A prosthetic hand is screwed to its forearm, and something has to centre it and set its angle while the screws go in. The forearm's end wall is 4 mm thick, with a rounded opening 26.3 x 20.3 mm and 5.15 mm corners. The palm above has the same opening, more than 5 mm deep. With the opening's middle as datum and y to the back, three M3 screw heads, 5.7 mm across, lie on the wall's inner face at (±19.5, -1) and (0, 16).

Five 2 mm tendon sheaths pass through side by side at 4 mm pitch, 3.5 mm behind the middle, with a 2.4 mm camera cable in front. None may chafe. A push on a finger brings 30 N sideways and 2 N m of twist, which the clamped screws share. We need 20 a year.

A short rounded-rectangular tube does both jobs: it centres the palm, and because it isn't round it also sets the angle. Outside it is 26 x 20 mm, 0.15 mm clear on each side. It passes through the 4 mm wall and stands 5 mm into the palm, with a 0.5 mm chamfer to lead in.

The wall is 1.6 mm, which leaves a 22.8 x 16.8 mm way. The row of sheaths is 18 mm wide, so it passes with the cable in front. A 0.8 mm chamfer on the bore's lower edge keeps it from cutting them. Sheaths and cable can rub on the upper edge too, and a square one would chafe them, so it has a 0.5 mm chamfer, which leaves 0.6 mm of flat on the rim.

A flange 1.6 mm thick and wide seats inside the forearm, where it is glued. It stays at least 1.5 mm clear of the screw heads. The spigot is PETG, filament-printed solid on this flange, so it needs no support.

CAD program (CadQuery, mm):

```python
"""Wrist spigot. Centres and clocks the palm on the forearm, and gives the tendon sheaths a chamfered edge at both ends.
z = 0 is the seam between forearm and palm, with the palm above; the opening's middle is at y = 1."""

import cadquery as cq

PASSAGE, PASSAGE_R, PASSAGE_Y, SPIGOT_H, SPIGOT_WALL = (26, 20), 5, 1, 5, 1.6  # through the wrist
WRIST_WALL = 4


def passage(low, high, grow=0):
    return (
        cq.Workplane("XY", origin=(0, PASSAGE_Y, low))
        .rect(PASSAGE[0] + 2 * grow, PASSAGE[1] + 2 * grow)
        .extrude(high - low)
        .edges("|Z")
        .fillet(PASSAGE_R + grow)
    )


spigot = (
    passage(-WRIST_WALL, SPIGOT_H)
    .faces(">Z")
    .edges()
    .chamfer(0.5)
    .union(passage(-WRIST_WALL - SPIGOT_WALL, -WRIST_WALL, SPIGOT_WALL))
    .cut(passage(-WRIST_WALL - SPIGOT_WALL, SPIGOT_H, -SPIGOT_WALL))
)
spigot = spigot.newObject(spigot.faces("<Z").val().innerWires()[0].Edges()).chamfer(0.8)
spigot = spigot.newObject(spigot.faces(">Z").val().innerWires()[0].Edges()).chamfer(0.5)  # sheaths and cable can rub here too

result = spigot
```
